Behind the brush roller of a vacuum robot, dirt tends to escape under the machine. A lip is needed that catches it and guides it up to the roller. Distances are forward from the rear edge of the suction mouth, and heights from the floor.

- Mouth: 140.6 mm wide, in a plate whose underside is at 8 and top at 10.
- Roller: 42 mm diameter, axis 23.2 forward at height 21. Don't touch it.
- On the plate, a rib stands 8.8 behind the edge.
- The housing's rear wall comes down on the plate, with its rear face 6 behind the edge and a gap of 1.3 mm beneath it.
- Stay about 1 mm off a hard floor; yield to carpet and sills struck at 0.3 m/s, and spring back.
- Grit, hair and damp floors.
- 60,000 a year.

A stiff lip so close to the floor would catch on sills, so it is rubber: EPDM, which stands damp and ageing, pressed in a mould.

From the mouth's edge the blade slopes forward and down at about 31°, to a lip 11.5 mm ahead and 1.2 mm above the floor. It thins from about 2 mm near the root to 0.9 mm at the lip, so the lip bends first. Its upper face stays 1.1 mm clear of the roller.

The root is a flat strip lying on the plate, with its top 1.2 mm above it, and fits the 1.3 mm gap under the housing's wall. Behind that wall it ends in a bead 2.2 mm wide and 2.3 mm high, too tall for the gap. So a tug from the front can't draw it out, even if its adhesive fails. Three fine beads and thirteen short ribs run along the underside.

The model, in build123d:

```python
"""Scraper. The front is toward -y, z = 0 is the floor, and the mouth's rear edge is at y = -37.8.
The frame is the plate round the mouth, and the hood is the roller's housing."""

from math import atan2, degrees
from build123d import *

DRAFT = 0.6
UNDER = 8
FRAME_Y = (-92.9, -27.5)
FRAME_T = 2
MOUTH_X, MOUTH_Y, SCRAPER_W = 70.3, (-86.5, -37.8), 11.5
SCRAPER_T, SCRAPER_BEAD = 1.2, (2.2, 3.5)  # its root lies under the hood's rear wall, and the bead behind that wall


def rect(x0, x1, y0, y1, r=0):
    with BuildSketch() as s:
        with Locations(((x0 + x1) / 2, (y0 + y1) / 2)):
            Rectangle(abs(x1 - x0), abs(y1 - y0))
        if r:
            fillet(s.vertices(), r)
    return s.sketch


def poly(points):
    """A polygon; a third number rounds that corner."""
    with BuildSketch() as s:
        Polygon(*[p[:2] for p in points], align=None)
        for p in points:
            if len(p) > 2:
                fillet(s.vertices().sort_by_distance((*p[:2], 0))[0], p[2])
    return s.sketch


def drafted(outline, z0, z1, draft=DRAFT):
    """The outline at z0, drawn in by the draft on its way up or down to z1."""
    solids = []
    for face in outline.faces():
        solid = Solid.extrude(Pos(0, 0, z0) * face, (0, 0, z1 - z0))
        if draft:
            walls = [f for f in solid.faces() if abs(f.normal_at().Z) < 0.5]
            solid = solid.draft(walls, Plane.XY.offset(z0), draft if z1 > z0 else -draft)
        solids.append(solid)
    return solids


def block(outline, z0, z1, draft=DRAFT):
    return drafted(outline, z0, z1, draft)[0]


def along_x(outline, x0, x1, draft=0):
    """An outline in (y, z), run along x."""
    return Plane.YZ * block(outline, x0, x1, draft)


def pad(outline, z0, z1, draft=DRAFT):
    add(drafted(outline, z0, z1, draft))


def scraper_top():
    """From its root on the frame down to its lip, in (y, z)."""
    y, top = MOUTH_Y[1], UNDER + FRAME_T
    return [(FRAME_Y[1] - 1.7, top + SCRAPER_T), (y - 1.2, top + SCRAPER_T), (y - 2.2, UNDER + 1), (y - SCRAPER_W, 2.2)]


y, top, x = MOUTH_Y[1], UNDER + FRAME_T, MOUTH_X - 0.3
lip, root, rear = (y - SCRAPER_W, 1.2), (y - 0.05, UNDER), scraper_top()[0][0]
slope = degrees(atan2(root[1] - lip[1], root[0] - lip[0]))
with BuildPart() as p:
    add(along_x(poly([*scraper_top(), lip, root, (y - 0.05, top + 0.05), (rear, top + 0.05)]), -x, x))
    pad(rect(-x, x, rear - SCRAPER_BEAD[0], rear), top + SCRAPER_T, top + SCRAPER_BEAD[1], 3)
    with Locations(Pos(0, *lip) * Rot(slope, 0, 0)):  # three beads along it, and short ribs at the lip
        add([along_x(poly([(d - 0.7, 0.1), (d, -0.3), (d + 0.7, 0.1)]), -x + 0.5, x - 0.5) for d in (5.5, 7.8, 10.1)])
        add([along_x(poly([(0.8, 0.1), (1.6, -0.3), (2.8, -0.3), (3.6, 0.1)]), 10.8 * k - 0.3, 10.8 * k + 0.3) for k in range(-6, 7)])

result = p.part
```
